In a wafer reader, 25 wafers lie by their rims on a driven roller and a free idler, which turns them to the reading position. Design the core inside the idler's plastic tube. Positions run along its axis from the front cheek's inner face.

- Tube: PEEK, 10 mm outside, 8 mm bore, glued on from 5 to 163 mm.
- Bearings: two 683 (3 x 7 x 3 mm) in the cheeks, at -3 to 0 mm and 181 to 184 mm. Their inner rings measure 4.28 mm outside. They must not be squeezed endways.
- Room: 1 mm behind the front bearing. Beside the idler, a neighbour's bearing heads come within 4.0 mm of the axis, at 0.3 to 4.3 mm and 163.5 to 167.5 mm.
- Load: half the 13 N batch, spread along the tube. A standing rod waits only 0.55 mm below the wafers' rims, so sag counts.
- Speed: about 60 rpm, driven by the wafers alone.
- Yearly need: 40.

Sag calls for a stiff core. Over 184 mm between bearing middles, with the load on the middle 158 mm, the PEEK tube alone would bend 6.5 x (8 x 184³ - 4 x 158² x 184 + 158³) / (384 x 3800 x 290) = 0.54 mm, against a gap of 0.55 mm to the rod. A solid 7.94 mm steel core brings that down to about 0.016 mm.

I use 303 stainless bar of that size as drawn. It leaves 0.03 mm all round for glue in the 8 mm bore, so only the ends need turning.

- **Necks, 7 mm:** they pass the neighbour's heads with 4.0 - 3.5 = 0.5 mm to spare. The full bar would have 0.03 mm.
- **Shoulders, 4.2 mm across and 0.8 mm long:** they touch only the inner rings and hold the necks off the outer ones.
- **Journals, 3 mm:** the front one is 3 mm long, the rear one 3.4 mm. The shoulders stand 180.6 mm apart between bearings 181 mm apart, so 0.4 mm of float keeps the bearings free and the idler easy to turn.

The part in OpenSCAD (millimetres):

```openscad
// Idler core.

$fn = 96;

// From where to where the pieces reach in the machine, along x
FRONT_CHEEK_X = [228, 235];
REAR_CHEEK_X = [416, 421];
IDLER_X = [240, 398];

// Bearing 683
SMALL_BEARING_BORE = 3;
SMALL_BEARING_WIDE = 3;

IDLER_CORE_D = 7.94;
IDLER_NECK_D = 7;
IDLER_SHOULDER = [4.2, 0.8];  // diameter, length
IDLER_FLOAT = 0.4;  // between an idler's rear shoulder and its bearing

front = [IDLER_NECK_D, IDLER_X[0] - FRONT_CHEEK_X[1] - IDLER_SHOULDER[1]];
rear = [IDLER_NECK_D, REAR_CHEEK_X[0] - IDLER_FLOAT - IDLER_X[1] - IDLER_SHOULDER[1]];

function length(span) = abs(span[1] - span[0]);

// Height at which step i begins
function step_z(steps, start, i) =
    i == 0 ? start : step_z(steps, start, i - 1) + steps[i - 1][1];

// Revolves [diameter, length] steps about z, with both ends chamfered.
module turned(steps, start = 0, broken = 0.3) {
    n = len(steps);
    first = steps[0][0] / 2;
    last = steps[n - 1][0] / 2;
    end = step_z(steps, start, n);
    rotate_extrude()
        polygon([
            [0, start],
            [first - broken, start],
            [first, start + broken],
            for (i = [1 : n - 1], d = [steps[i - 1][0], steps[i][0]])
                [d / 2, step_z(steps, start, i)],
            [last, end - broken],
            [last - broken, end],
            [0, end]
        ]);
}

// Steps between two journals and their shoulders.
module idler_core(steps) {
    d = SMALL_BEARING_BORE;
    wide = SMALL_BEARING_WIDE;
    turned(
        concat(
            [[d, wide], IDLER_SHOULDER],
            steps,
            [IDLER_SHOULDER, [d, wide + IDLER_FLOAT]]
        ),
        start = -wide,
        broken = 0.2
    );
}

idler_core([front, [IDLER_CORE_D, length(IDLER_X)], rear]);
```
